- Job: upper half of the clamp that holds a drone's motor pod on its arm tube.
- Datum: rotor axis x 0, tube axis z 0, x outward; mm.
- Tube: carbon, 30 outside, 1 wall, ending at x -49, with a 3.3 hole on top at x -60.
- Lower half: 42 wide from x -93 to -47, top face at z -0.2. It has M2.5 threads at x -88 and -81, y ±17.8. The pod's body rises at x -47, to z 13.5. A cable bush, 18 outside and centred at z 3.5, leads from the tube's end into it.
- Folded propeller blades pass over it at z 50.
- Load: the rotor lifts with 86 N at x 0. The tube must neither slide nor turn.
- Rain, dust and knocks in a van.
- 800 a year.

Lift at the rotor tips the pod about the tube's end, so the tube pushes up on the cap at its inner mouth: 86 x 49 / 44 = 96 N. That is where the four M2.5 screws sit, at 24 N each. A rivet at x -60 fixes reach and roll.

The cap is milled from 6061. Its faceted section and its stepped bore are profiled standing, with the inner mouth up, then the seats and holes are made from above. It starts at z 0.2, which leaves 0.4 mm between the halves, so the screws grip the tube before the faces can meet.

The crown is 2.5 mm thick. With the tube's 1 mm wall that makes 3.5 mm, the most a short 3.2 mm blind rivet will grip. The screw seats are slots at z 6, open to the flanks, so a 5 mm cutter runs in from the side and the heads stay low. From x -81 outward, the flanks above the seats are cut back to 33 mm across. A second 3.3 mm hole lies at x -86.

A lip at the outer end keeps rain out. A plain 30 mm bore would reach z 15 and the pod's body reaches only z 13.5, which would leave an opening 1.5 mm high and 13 mm wide in front of the tube's open end. So the 30 mm bore stops at x -48.8, 0.2 mm past the tube, and goes on at 26 mm: that leaves a lip down to z 13, which overlaps the body by 0.5 mm and clears the cable bush by 0.5 mm. At assembly, a dab of silicone fills the hole at x -86, which would lead water in along the tube. Then a bead of silicone over the joint at x -47, then along the gap on either flank and round its end at x -93, closes what remains: 0.2 mm at the joint and 0.4 mm between the halves.

The model, in build123d:

```python
"""Pod cap."""

import math
from build123d import *

TUBE_D = 30
CLEAR = {2.5: 2.9, 3: 3.4, 4: 4.3, 5: 5.3}  # clearance holes
RIVET_HOLE = 3.3
NECK_END, NECK_STEP, NECK_HALF, NECK_HIGH, NECK_SIDE, NECK_FLAT = -93, -47, 21, 17.5, 9, 9
CAP_SCREWS = [(x, y) for x in (-88, -81) for y in (-17.8, 17.8)]
CAP_GAP, CAP_SEAT, CAP_RIVET, CAP_HOLE, CAP_REBATE = 0.4, 6, -60, -86, 16.5
CAP_LIP_X, CAP_LIP_D = -48.8, 26  # where the lip begins, just past the tube's end, and its bore
UP = (0, 0, 1)
ON_BASE = (Align.CENTER, Align.CENTER, Align.MIN)
UNDER = (Align.CENTER, Align.CENTER, Align.MAX)
SIDES = (1, -1)


def aim(point, way):
    """A place whose z points along way: where a screw's head or a hole's mouth lies."""
    return Plane(point, z_dir=way).location


def block(xs, ys, zs, mode=Mode.ADD):
    with Locations(tuple(sum(v) / 2 for v in (xs, ys, zs))):
        Box(*(abs(v[1] - v[0]) for v in (xs, ys, zs)), mode=mode)


def barrel(d, x0, x1, mode=Mode.ADD):
    with Locations(aim((min(x0, x1), 0, 0), (1, 0, 0))):
        Cylinder(d / 2, abs(x1 - x0), align=ON_BASE, mode=mode)


def holes(d, depth, points, way=UP):
    with Locations(*[aim(p, way) for p in points]):
        Cylinder(d / 2, depth, align=UNDER, mode=Mode.SUBTRACT)


def at_height(points, z):
    return [(x, y, z) for x, y in points]


def both_sides(half):
    """A polygon from its right half."""
    return half + [(-p[0], *p[1:]) for p in reversed(half)]


def slots(length, width, points, plane=Plane.XY, turn=0):
    with BuildSketch(plane) as sketch:
        with Locations(*points):
            SlotOverall(length, width, rotation=turn)
    return sketch.sketch


def neck_section(x, top, foot):
    """The faceted section of the pod's neck, between two heights."""
    half = [(NECK_FLAT, -NECK_HIGH), (NECK_HALF, -NECK_SIDE), (NECK_HALF, NECK_SIDE), (NECK_FLAT, NECK_HIGH)]
    with BuildSketch(Plane.YZ.offset(x)) as section:
        Polygon(*both_sides(half), align=None)
        with Locations((0, (top + foot) / 2)):
            Rectangle(4 * NECK_HALF, top - foot, mode=Mode.INTERSECT)
    return section.sketch


with BuildPart() as cap:
    extrude(neck_section(NECK_END, NECK_HIGH, CAP_GAP / 2), NECK_STEP - 0.2 - NECK_END)
    barrel(TUBE_D, NECK_END, CAP_LIP_X, Mode.SUBTRACT)
    barrel(CAP_LIP_D, CAP_LIP_X, NECK_STEP, Mode.SUBTRACT)  # the lip keeps rain out of the tube
    extrude(slots(15, 5, [(x, y + math.copysign(5, y)) for x, y in CAP_SCREWS], Plane.XY.offset(CAP_SEAT), 90), NECK_HIGH, mode=Mode.SUBTRACT)
    for s in SIDES:
        block((CAP_SCREWS[-1][0], NECK_STEP), (s * CAP_REBATE, s * NECK_HALF), (CAP_SEAT, NECK_HIGH), Mode.SUBTRACT)
    holes(CLEAR[2.5], CAP_SEAT, at_height(CAP_SCREWS, CAP_SEAT))
    holes(RIVET_HOLE, 4, [(x, 0, NECK_HIGH) for x in (CAP_RIVET, CAP_HOLE)])

result = cap.part
```
